- Covers the flight electronics on top of a camera drone.
- Datum: the centre of the electronics deck, at mid-thickness. The deck is 2 mm thick and 105 mm in radius.
- Four mounts hold the cover, at 45 degrees and every 90 from there. Each takes a 2.9 mm tapping screw through a point 105.4 mm out and 18.6 mm up, on a line that rises outward at 10 degrees. The mounts' faces will be shaped to the cover.
- Under it, leads loop up to 50 mm high within a radius of 50 mm.
- Battery packs start 114 mm from the axis and must lift straight out.
- Height limit: 163 mm above the datum.
- Warm speed controllers lie below the deck and need air from the sides.
- Sun, propeller wash, dry weather to 35 °C.
- 200 a year.

A large thin shell at 200 a year suits vacuum forming: one simple tool, and polycarbonate that stands knocks and sun-warmed air. It is painted afterwards.

The shape is part of a sphere of 108 mm radius about the datum. Its curve keeps a 1 mm wall stiff, it covers the deck, and it leaves 6 mm to the packs. The top is at 108 mm, well over the leads.

The rim is cut 10 mm above the sphere's centre. There the wall still leans in by about 5 degrees, so the shell comes off its tool. The cut also leaves a 9 mm gap above the deck, and nothing hangs down over the air's way to the speed controllers.

Forming stretches the sheet to about 1.8 times its area, so the sheet starts near 2 mm. Four 3.3 mm holes for the screws and one 13 mm vent in the side are drilled after forming.

CAD program (CadQuery, mm):

```python
"""Dome. The origin is the sphere's centre; the rim lies above it, which gives the tool its draft."""

from math import cos, radians, sin
import cadquery as cq

ARMS = 8
ARM_STEP = 360 / ARMS
DOME_R = 108
DOME_WALL = 1
DOME_RIM = 10
DOME_SCREW_RISE = 10
DOME_HOLE = 3.3
DOME_VENT_D, DOME_VENT_ANGLE, DOME_VENT_RISE = 13, -32, 21


def on_dome(angle, radius, rise=DOME_SCREW_RISE):
    a, r = radians(angle), radians(rise)
    way = cq.Vector(cos(r) * cos(a), cos(r) * sin(a), sin(r))
    return cq.Plane(origin=way * radius, xDir=(-sin(a), cos(a), 0), normal=way)


above_rim = (
    cq.Workplane("XY", origin=(0, 0, DOME_RIM))
    .box(2 * DOME_R, 2 * DOME_R, DOME_R, centered=(True, True, False))
)
dome = (
    cq.Workplane("XY")
    .sphere(DOME_R)
    .cut(cq.Workplane("XY").sphere(DOME_R - DOME_WALL))
    .intersect(above_rim)
)
for k in range(4):
    screw = cq.Workplane(on_dome(ARM_STEP + 90 * k, DOME_R))
    dome = dome.cut(screw.circle(DOME_HOLE / 2).extrude(-3 * DOME_WALL))
vent = cq.Workplane(on_dome(DOME_VENT_ANGLE, DOME_R, DOME_VENT_RISE))
dome = dome.cut(vent.circle(DOME_VENT_D / 2).extrude(-3 * DOME_WALL))

result = dome
```
